A cylindrical wall is needed between the ceramic ring and the lid of a vacuum capacitor. It holds vacuum against 1 bar and carries 150 A rms at 13.56 MHz.

Take the ring's upper face as zero. The ring is alumina, 86 mm outside, with a recess 81.4 mm across and 1 mm deep. Its flat land runs from 82.0 to 85.4 mm diameter. The wall must find its own centre there at 800 °C, when the joint is made, and must not crack the ring as it cools.

The copper lid, 82 mm across, sits at 30.5 mm; its spigot, 78.96 mm outside, reaches down 5 mm. A bellows 72.8 mm across moves inside.

Quantity: 2,000 a year.

The cooling joint settles this part. Copper shrinks some 0.37 mm more in radius than alumina on the way down from 800 °C, so whatever is brazed to the ring must give.

The wall therefore barely stands on the land. It is 82 mm outside, where the land begins when cold; at heat it overlaps the land by that 0.37 mm. A foot only 0.5 mm thick reaches out to 85.5 mm to make the rest of the seal. Brazed flat, the foot can't bend: its soft copper stretches by 0.37/41 = 0.9% as it cools, and the wall's lower end flares out to meet it. The thinner the foot, the less it pulls on the ring. Below it a pilot, 80.6 mm outside and 0.8 mm long, enters the recess with 0.4 mm play a side when cold and almost none at heat. It stops 0.2 mm short of the recess floor, so the foot seats first.

OFHC copper carries the current and suits the vacuum. The part is turned from tube to a 79 mm bore, a 0.02 mm gap a side on the lid's spigot. The 1.5 mm wall sees 0.1 × 41/1.5 = 2.7 MPa from air pressure.

CAD program (build123d, mm):

```python
"""Upper wall. z = 0 is the foot's seal face."""

from build123d import *

TOOL_R = 0.25  # inside corners of turned pieces
CUP_D = 82
CUP_BORE = 79
LIP_T = 0.8
WALL_H = 30.5
FOOT_D, FOOT_T, FOOT_R = 85.5, 0.5, 0.5
SEAM = 0.2
PILOT_H = 0.8
PILOT_D = CUP_BORE + 2 * LIP_T
UP = (Align.CENTER, Align.CENTER, Align.MIN)


def disc(d, z0, z1, mode=Mode.ADD):
    """Adds a round section on the axis."""
    with Locations((0, 0, z0)):
        Cylinder(d / 2, z1 - z0, align=UP, mode=mode)


def bore(d, z0, z1):
    disc(d, z0, z1, Mode.SUBTRACT)


def rims(piece, *places):
    """The circular edges at the given (diameter, height) places."""
    circles = piece.edges().filter_by(GeomType.CIRCLE)
    return [e for e in circles for d, z in places if abs(2 * e.radius - d) + abs(e.arc_center.Z - z) < 1e-4]


with BuildPart() as wall:
    disc(CUP_D, 0, WALL_H)
    disc(FOOT_D, 0, FOOT_T)
    disc(PILOT_D, -PILOT_H, 0)
    bore(CUP_BORE, -PILOT_H, WALL_H)
    fillet(rims(wall, (CUP_D, FOOT_T)), FOOT_R)
    fillet(rims(wall, (PILOT_D, 0)), TOOL_R)
    chamfer(rims(wall, (CUP_D, WALL_H), (CUP_BORE, WALL_H)), SEAM)

result = wall.part
```
